Star trackers on a satellite need a hood against stray light. Origin: the mounting plate's face, on the line of sight, which is z.

- Plate: flat, 112 mm square round the axis.
- Tracker: a lens barrel 54 mm across stands up to z = 24. Four screw heads, 7 mm across and 4 mm high, lie at (±38, ±38).
- The full lens must see 5 degrees to every side.
- Sunlit wings turn 18 degrees off the line of sight; light from there must not fall straight on the lens.
- A flat ground cover, 120 × 160 mm, closes the mouth with four M5 screws at (±42, ±50), into 7 × 8 mm bonded inserts.
- Length: at most 320 mm.
- 8 g at launch, then vacuum.
- Two a year.

Length and mouth follow from the two angles. With a 108 mm round mouth at z = 290, the 54 mm lens sees (54 - 27)/266, or 5.8 degrees, unhindered. Light steeper than (54 + 27)/266, or 16.9 degrees, cannot reach it through the mouth, so the wings stay out there.

The body widens from 110 mm square at the plate to 120 × 160 mm, to match the cover. Its walls are about 3 mm. Behind the mouth it opens to 114 × 153 mm, wider than the mouth itself. A cutter can hardly reach that undercut, and two hoods a year pay for no mould, so I print them in PA12 powder.

The front is 10 mm thick and takes the cover's inserts in 7.1 mm holes. These holes are blind, 8.5 mm deep, which leaves 1.5 mm of the front to close them. If they ran right through, 65 mm off the axis, then with the cover off, light up to (65 + 2.5 + 27)/266, or 19.6 degrees, could fall through the open 5 mm bores of the inserts straight on the lens, 1.6 degrees more than the wings allow. At the plate the wall thickens to 7 mm, which gives a broad ring to glue and still clears the screw heads.

The model, in CadQuery:

```python
"""Tracker hood."""

import cadquery as cq

BOND = 0.1

HOOD_L = 290
HOOD_MOUTH = (120, 160)
HOOD_SCREWS = [(-42, -50), (42, -50), (-42, 50), (42, 50)]


def window(width, height, radius, z=0):
    sketch = cq.Sketch().rect(width, height).vertices().fillet(radius).reset()
    return sketch.moved(cq.Location((0, 0, z)))


wide, high = HOOD_MOUTH
outside = cq.Workplane("XY").placeSketch(window(110, 110, 8), window(wide, high, 8, HOOD_L)).loft()
inside = (
    cq.Workplane("XY")
    .placeSketch(
        window(96, 96, 6),
        window(105, 105, 6, 10),
        window(wide - 6, high - 7, 6, HOOD_L - 10),
    )
    .loft(ruled=True)
)

hood = (
    outside.cut(inside)
    .faces(">Z")
    .workplane(origin=(0, 0, HOOD_L))
    .hole(HOOD_MOUTH[0] - 12, 12)
    .pushPoints(HOOD_SCREWS)
    .hole(7 + BOND, 8.5)  # blind, so that no light gets in through the inserts
)

result = hood
```
